- Closes a splash-proof electronics box inside a survey boat. The crew wants to spot water or a loose plug without opening it.
- Datum: centre of the box, at its rim.
- Box rim: 190 × 124 mm with 5 mm corners, carrying a sponge gasket 6 mm wide and 3 mm thick.
- Eight M3 threaded posts outside the gasket, 9 mm across and 2 mm high: at (±68, ±67), (0, ±67) and (±100, 0). They set the squeezed height.
- The squeezed gasket pushes up with about 0.3 N per mm.
- On top: a satellite receiver with a compass, 32 g, on a 54 mm round stand glued at (20, 0). Nothing magnetic near it.
- The boat's hatch is 13 mm above the rim away from the receiver.
- Five a year.

Seeing in, and keeping magnetic material away from the compass, point to clear plastic. Acrylic sheet cuts cleanly on the laser, with polished edges, and takes glue for the receiver's stand.

The gasket sets the thickness. The longest gap between screws is at the corners, about 74 mm. Treating the edge there as a strip 30 mm wide, 4 mm acrylic lifts about 0.25 mm, against 1 mm of squeeze. At 3 mm it would lift 0.6 mm and the corners might leak. At 4 mm the top is 6 mm above the rim, which leaves room for screw heads under the hatch.

The outline is the box's own, with a rounded lug at each post. This keeps every hole outside the gasket, so no screw needs a seal. The holes are 3.4 mm, loose on M3, because acrylic cracks if a screw bears on the side of its hole. The posts stop the screws from bending the sheet.

The model, in FreeCAD:

```python
"""Box lid. z = 0 is its underside, which rests on the posts 2 mm above the box's rim."""

import math

import FreeCAD as App
import Part
from FreeCAD import Vector

BOX = (190, 124, 50)
LID_SCREWS = [(x, side * (BOX[1] / 2 + 5)) for x in (-68, 0, 68) for side in (-1, 1)] + [(side * (BOX[0] / 2 + 5), 0) for side in (-1, 1)]  # outside the gasket
LID_T = 4
POST_D = 9
CLEAR = {3: 3.4, 4: 4.5, 5: 5.5}


def lug(x, y):
    """A lug around the screw at x, y, running 8 mm inward from it."""
    r = (POST_D + 1) / 2
    outline = Part.Wire([
        Part.makePolygon([Vector(0, r, 0), Vector(-8, r, 0), Vector(-8, -r, 0), Vector(0, -r, 0)]).Edges[0],
        Part.LineSegment(Vector(-8, r, 0), Vector(-8, -r, 0)).toShape(),
        Part.LineSegment(Vector(-8, -r, 0), Vector(0, -r, 0)).toShape(),
        Part.Arc(Vector(0, -r, 0), Vector(r, 0, 0), Vector(0, r, 0)).toShape(),
    ])
    solid = Part.Face(outline).extrude(Vector(0, 0, LID_T))
    outward = math.degrees(math.atan2(y, 0 if y else x))
    solid.rotate(Vector(0, 0, 0), Vector(0, 0, 1), outward)
    solid.translate(Vector(x, y, 0))
    return solid


def lid_plate():
    """The box's outline with a lug at each screw of the lid."""
    plate = Part.makeBox(BOX[0], BOX[1], LID_T, Vector(-BOX[0] / 2, -BOX[1] / 2, 0))
    corners = [e for e in plate.Edges if abs(e.CenterOfMass.z - LID_T / 2) < 1e-6]
    plate = plate.makeFillet(5, corners)
    return plate.multiFuse([lug(x, y) for x, y in LID_SCREWS]).removeSplitter()


holes = [Part.makeCylinder(CLEAR[3] / 2, LID_T + 2, Vector(x, y, -1)) for x, y in LID_SCREWS]
lid = lid_plate().cut(holes)

result = lid
Part.show(result)
```
